A lithium-ion battery of 620 g lies on a metal deck in a radar case carried by a drone, and this part holds it down. The pack is 130 mm long, 72 wide and 40 high. Foam blocks already hold its two ends. On the deck there are two M3 nuts, 48.5 mm either side of the pack's centreline, at the middle of its length. A 5 mm foam pad, 30 x 60 mm, goes on top of the pack and should be squeezed by about a third. Hold the pack at 3 g in any direction, some 18 N, and let it be changed with one hex key. We build 30 a year.

A fabric strap would stretch and chafe, so I bend a hat-shaped bridge from 1.5 mm 5052 sheet. It is cut by laser and takes four simple bends.

The roof's underside is 43.4 mm above the deck. That leaves 3.4 mm for the 5 mm foam, a squeeze of 32 %, so the pack is held firmly although its height varies. The sides stand 0.2 mm from the pack and stop it moving across; the foam blocks do the same lengthwise.

The strip is 30 mm wide, like the pad. If all 18 N pushed up at mid-span, the bending moment would be 18 x 74 / 4 = 333 N mm. Over a section modulus of 11.3 mm³ that is 30 MPa, far below the yield of about 190.

The feet reach 55 mm from the centreline. Their 3.4 mm holes lie about 11 mm outside the upright walls, which gives the screw heads and the key free access.

The part in CadQuery (millimetres):

```python
"""Pack strap."""

import cadquery as cq

CLEAR = {2.5: 2.9, 3: 3.4, 4: 4.5}
PACK, PACK_Y, PACK_STRAP_W, PACK_STRAP_T, PACK_STRAP_FOOT = (130, 72, 40), -46, 30, 1.5, 18
PACK_PAD_GAP = 3.4

DECK_NUTS = [(0, PACK_Y + way * (PACK[1] / 2 + PACK_STRAP_T + 11)) for way in (1, -1)]
STRAP_SIDE, STRAP_TOP = PACK[1] / 2 + PACK_STRAP_T / 2 + 0.2, PACK[2] + PACK_PAD_GAP + PACK_STRAP_T / 2
STRAP_HALF = [
    (STRAP_SIDE + PACK_STRAP_T / 2, STRAP_TOP + PACK_STRAP_T / 2),
    (STRAP_SIDE + PACK_STRAP_T / 2, PACK_STRAP_T),
    (STRAP_SIDE + PACK_STRAP_FOOT, PACK_STRAP_T),
    (STRAP_SIDE + PACK_STRAP_FOOT, 0),
    (STRAP_SIDE - PACK_STRAP_T / 2, 0),
    (STRAP_SIDE - PACK_STRAP_T / 2, STRAP_TOP - PACK_STRAP_T / 2),
]
PACK_STRAP_OUTLINE = STRAP_HALF + [(-y, z) for y, z in STRAP_HALF[::-1]]


def at_bend(edge):
    """Whether the edge lies at a bend, not at the end of a foot."""
    return abs(edge.Center().y) < STRAP_SIDE + PACK_STRAP_T


strap = (
    cq.Workplane("YZ")
    .polyline(PACK_STRAP_OUTLINE)
    .close()
    .extrude(PACK_STRAP_W / 2, both=True)
)

# the inside of the bends, then the outside
strap = strap.edges("|X exc (<Z or >Z)").filter(at_bend).fillet(PACK_STRAP_T)
strap = strap.edges("|X and (<Z or >Z)").filter(at_bend).fillet(2 * PACK_STRAP_T)

holes = (
    cq.Workplane("XY")
    .pushPoints([(x, y - PACK_Y) for x, y in DECK_NUTS])
    .circle(CLEAR[3] / 2)
    .extrude(PACK_STRAP_T)
)

result = strap.cut(holes)
```
